- Forms the front and both sides of a 1,864 mm long earthed casing round four live busbars, and carries part of the earth current.
- Wall brackets grip the closed casing's 146 × 54 mm section. Nothing may stand outside it.
- The back half is 0.6 mm sheet with an upright flange along each side. The flanges' outer faces are 144.8 mm apart, and they run from 48.7 to 53.1 mm behind the front face, free edge to the rear. Inboard of each lies a gutter 5 mm deep, open to the rear.
- Three outlet plates pass through the front on its centre line, 802, 1,302 and 1,802 mm above the lower end. Each has a 107.6 × 28.6 mm well and a gasket that needs 3 mm of flat face all round.
- Tap-off units hang 150 N on the front.
- Spigots of 1.5 mm galvanised steel reach 18 mm into both ends and are spot-welded to the inside. The earth current passes through these welds.
- IP55, IK08, indoors.
- At most 2.7 kg; 12,000 a year.

The bracket section rules out outward flanges, so the seam has to lie inside 146 × 54 mm. I make the part a deep channel and fold each rear edge inward over the back half's flange. The folded leaf is 3.4 mm long and ends 0.7 mm above the gutter's floor. A roll in the gutter and one outside can then pinch the hem without a tool inside the casing. Adhesive in the hem seals it and shares the tap-offs' 150 N with the back half.

Steel takes the knocks and conducts to earth. About 260 mm of developed width × 0.6 × 1,864 mm comes to 2.3 kg; 0.8 mm sheet would weigh 3.0 kg and break the limit.

The section is the same from end to end, so it is roll-formed from galvanised strip, with the windows punched first while it is flat. Its rear edges leave the rolls straight, because a closed hem could not pass over the flanges. They are folded once the back half is in place, and the model shows them so. The windows measure 108 × 29 mm, which leaves the wells 0.2 mm all round. The front corners have a 2 mm inside radius. White paint goes on after the spigots are welded in, with their projecting ends masked, so that none lies in the earth path.

The model, in CadQuery:

```python
"""Front casing. Deep channel with three windows; its edges are hemmed over the back half's flanges and pinched between two rolls.

The solid's z = 0 is its lower end and y = 0 its mid-depth, with the front face at y = -27.
JOINT_Z, MID_Z, FOOT_Z and OUTLET_Z count from 158 mm below that end.
"""

import cadquery as cq

LENGTH = 2000  # from joint to joint
WIDTH, DEPTH = 146, 54
SLEEVE_H = 180
JOINT_Z = SLEEVE_H / 2
MID_Z = JOINT_Z + LENGTH / 2
END_BACK = 68  # from a joint's middle to the casing's end
CASING_L = LENGTH - 2 * END_BACK
FOOT_Z = MID_Z - CASING_L / 2
OUTLETS, OUTLET_PITCH, FIRST_OUTLET_Z = 3, 500, 960
OUTLET_Z = [FIRST_OUTLET_Z + k * OUTLET_PITCH for k in range(OUTLETS)]
CASING_T, CASING_R = 0.6, 2  # gauge and inside radius
FACE_Y = DEPTH / 2
HEM_R, HEM_L = 1.5 * CASING_T, 3.4  # the front half's edge, folded over the back half's flange
HEM_X, HEM_Y = WIDTH / 2 - HEM_R, FACE_Y - HEM_R
WINDOW_W, WINDOW_H, WINDOW_R = 108, 29, 2


def windows():
    openings = (
        cq.Sketch()
        .push([(0, z - FOOT_Z) for z in OUTLET_Z])
        .rect(WINDOW_W, WINDOW_H)
        .reset()
        .vertices()
        .fillet(WINDOW_R)
    )
    return cq.Workplane("XZ").placeSketch(openings).extrude(DEPTH)


x = WIDTH / 2
bend_x, bend_y = x - CASING_T - CASING_R, CASING_T + CASING_R - FACE_Y
hem_r = HEM_R - CASING_T  # inside the fold

casing = (
    cq.Workplane("XY")
    .moveTo(0, -FACE_Y)
    .lineTo(bend_x, -FACE_Y)
    .tangentArcPoint((x, bend_y), relative=False)
    .lineTo(x, HEM_Y)
    # hems
    .tangentArcPoint((HEM_X - HEM_R, HEM_Y), relative=False)
    .lineTo(HEM_X - HEM_R, HEM_Y - HEM_L)
    .lineTo(HEM_X - hem_r, HEM_Y - HEM_L)
    .lineTo(HEM_X - hem_r, HEM_Y)
    .tangentArcPoint((HEM_X + hem_r, HEM_Y), relative=False)
    .lineTo(x - CASING_T, bend_y)
    .tangentArcPoint((bend_x, CASING_T - FACE_Y), relative=False)
    .lineTo(0, CASING_T - FACE_Y)
    .mirrorY()
    .extrude(CASING_L)
    .cut(windows())
)

result = casing
```
